In a tool magazine a steel fork tips a pot through 90° by pushing on this part, which follows the fork's slot.

- Fork: slot 28.5 wide, 14 thick. The part runs about 13 mm out and 17 mm back along it in each swing.
- Axle: a hardened pin, 8 h6, fixed in two nylon cheeks.
- Cheeks: 17.8 apart at their closest, rounded to 10 mm radius about the pin. They must not touch the fork.
- Load: up to 750 N, either way across the slot.
- Conditions: coolant, fine chips, -10 to 60 °C, and no lubrication.
- Life: 500,000 swings.
- Quantity: 30,000 a year.

Running dry on steel, both at the pin and in the slot, points to acetal. It is injection moulded, and the bore is then reamed straight.

The diameter is 28, leaving 0.5 in the slot and standing 4 mm proud of the cheeks. The bore of 8.15 gives 0.15 of play on the pin. The hub is 17.4 long to guide the roller between the cheeks, and bears on the pin with 750 / (8 × 17.4) = 5.4 MPa. The tread is narrower, 15, so only the hub can rub.

A solid roller would sink as it cooled. Both faces are dished to a 4 mm web, which leaves 2.9 mm round the bore and 3.7 under the tread.

The tread is crowned by 0.05 and its edges are rounded to 1.2. Peak line pressure on the fork works out at √(750 × 3,190 / (π × 12.6 × 14)) = 66 MPa. That is near acetal's yield, so flattening under a held load has to be tested.

The model, in CadQuery:

```python
"""Roller."""

import cadquery as cq

ROLLER_R, TREAD_W, TREAD_R, CROWN = 14, 15, 1.2, 0.05
ROLLER_BORE, HUB_W, DISH_R, DISH_WEB, DISH_DRAFT = 8.15, 17.4, (7, 10.3), 4, 0.2

hub, rim = DISH_R
side = [(ROLLER_BORE / 2, HUB_W / 2), (hub, HUB_W / 2), (hub + DISH_DRAFT, DISH_WEB / 2),
        (rim - DISH_DRAFT, DISH_WEB / 2), (rim, TREAD_W / 2), (ROLLER_R - CROWN, TREAD_W / 2)]
outline = (
    cq.Workplane("XY")
    .polyline(side[::-1] + [(x, -y) for x, y in side])
    .threePointArc((ROLLER_R, 0), side[-1])
    .close()
)
section = (
    cq.Sketch()
    .face(outline.val())
    .vertices(">X")
    .fillet(TREAD_R)
    .reset()
    .vertices(cq.selectors.BoxSelector((hub, -DISH_WEB, -1), (rim, DISH_WEB, 1)))
    .fillet(TREAD_R)
    .reset()
)
roller = cq.Workplane("XZ").placeSketch(section).revolve(360, (0, 0, 0), (0, 1, 0))

result = roller
```
